Each rotor shaft of a toy quadcopter, hardened steel ground to 1.5 mm, turns in two plain bearings at up to 7,500 rpm, and with four rotors that makes 1,600,000 bearings a year. One kind must serve both places: moulded ABS pockets 4.54 mm in diameter and about 1.5 mm deep, each with a flat 1.97 mm from its axis. The gear puts up to 0.76 N across a bearing, and the upper one also takes about 0.7 N on its end face from a rotating hub 3.4 mm across. Nobody will ever lubricate it.

Life without service points to porous bronze, pressed, sintered and filled with oil. The process also gives the flat for nothing and suits the quantity.

The bore is 1.55 mm, 0.05 mm over the shaft. With about 1.4 mm of bore bearing, 0.76 N makes 0.36 MPa. At 0.59 m/s that is 0.2 MPa·m/s, small for this material.

The outside is 4.6 mm, a 0.06 mm press in the plastic, and a flat 2 mm from the axis keeps it from turning with the shaft. The press stretches the pocket by 0.06 / 4.54, or 1.3%, and ABS under such strain can crack in ordinary mineral or ester oil. The pores are therefore filled with a synthetic hydrocarbon oil that its maker clears for ABS under strain, and the order names that oil. A length of 1.6 mm lets the end face stand slightly proud of its pocket, so the hub runs on bronze and not on plastic.

Both ends are alike, with 0.2 mm chamfers outside and 0.1 mm in the bore, so it can be pressed in either way up.

The part in CadQuery (millimetres):

```python
"""Bush, of sintered bronze. Its pores hold a synthetic hydrocarbon oil cleared for ABS under strain, since the press stretches its ABS pocket."""

import cadquery as cq

BUSH_D = 4.6
BUSH_BORE = 1.55
BUSH_L = 1.6
BUSH_EDGE = 0.2
BUSH_FLAT = 2


def bush_round():
    """A bush's outside, with the flat that keeps it from turning."""
    flat = (
        cq.Workplane("XY", origin=(BUSH_FLAT, 0, 0))
        .box(BUSH_D, 2 * BUSH_D, BUSH_L, centered=(False, True, False))
    )
    return cq.Workplane("XY").circle(BUSH_D / 2).extrude(BUSH_L).cut(flat)


bush = (
    bush_round()
    .faces("<Z or >Z").edges().chamfer(BUSH_EDGE)
    .cut(cq.Workplane("XY").circle(BUSH_BORE / 2).extrude(BUSH_L))
)

# The chamfer at each mouth of the bore
bush = bush.faces("<Z or >Z").edges(cq.selectors.RadiusNthSelector(0)).chamfer(BUSH_EDGE / 2)

result = bush
```
